Rings are held from inside by a slit collet, and this small part spreads it. A spring draws it into the collet with about 310 N. To let go, a cylinder pushes it forward about 2 mm, many times a day.

All depths are from the collet's front face, where the part should end flush:
- The collet's mouth is 15 mm across and narrows evenly to 12 mm at depth 8. It stays 12 mm to depth 12, then opens to 15 mm.
- An M8 drawbar comes from behind and ends at depth 8.

The fitter sets the part's position on the drawbar from the front, while the collet is held open. It must then stay put. The seat must not wear or gall; fine gold chips and oil get in. Quantity: 40 a year.

The wear decides the material. It is turned from 42CrMo4, hardened to 50 HRC, and the taper is ground.

The taper copies the collet's, 3 mm on diameter in 8 mm, or 10.6° to the axis. It runs on to 8.8 mm, so the collet's seat is covered over its full length. Behind it the neck is 11.7 mm, which passes the 12 mm bore with 0.15 mm a side.

An M8 thread goes right through the 18 mm length. The drawbar fills the rear 10 mm, and the front 8 mm is left for a set screw that jams against the drawbar's end. A slot 2 mm wide and 1.5 mm deep across the face takes the two short tongues of a hardened steel tube for setting, 9 mm inside and 14 mm outside. They reach past the set screw, and hold the part while the key, put through the tube, tightens the screw.

The thread leaves a 1.85 mm wall in the neck, which is ample. The spring's 310 N over 57 mm² is only about 5 MPa, but the jammed set screw stretches the wall far more: tightened to 8 N m, it presses on the drawbar with about 8 / (0.2 × 0.008) = 5000 N, or about 90 MPa. Steel of 50 HRC bears over 1000 MPa.

CAD program (build123d, mm):

```python
"""Collet cone. It is set on the drawbar by its slot while the release presses, and jammed there by a set screw."""

from build123d import *

def both(size):
    return (-size, size)


CONE_LONG = 18
CONE_SLOT = (2, 1.5)
TAPER = (15, 12)
TAPER_LONG = 8
CONE_PROFILE = [(8, 0), (TAPER[0], 0), (TAPER[1] - 0.3, 1.1 * TAPER_LONG), (TAPER[1] - 0.3, CONE_LONG), (8, CONE_LONG)]


def block(x, y, z, mode=Mode.ADD):
    """A pad or pocket between the given limits."""
    with Locations((sum(x) / 2, sum(y) / 2, sum(z) / 2)):
        Box(abs(x[1] - x[0]), abs(y[1] - y[0]), abs(z[1] - z[0]), mode=mode)


def outline(points, radii=None):
    """A closed sketch through the points; radii rounds the corners that it names by their index."""
    with BuildSketch() as sketch:
        with BuildLine():
            Polyline(*points, close=True)
        make_face()
        for index, radius in (radii or {}).items():
            fillet(sketch.vertices().sort_by_distance((*points[index], 0))[0], radius)
    return sketch.sketch


def turn(profile, plane=Plane.XY, mode=Mode.ADD):
    """Revolves (diameter, z) points about the plane's normal."""
    half = Plane(plane.origin, x_dir=plane.x_dir, z_dir=-plane.y_dir) * outline([(d / 2, z) for d, z in profile])
    revolve(half, Axis(plane.origin, plane.z_dir), mode=mode)


with BuildPart() as part:
    turn(CONE_PROFILE)
    block(both(TAPER[0]), both(CONE_SLOT[0] / 2), (0, CONE_SLOT[1]), Mode.SUBTRACT)

result = part.part
```
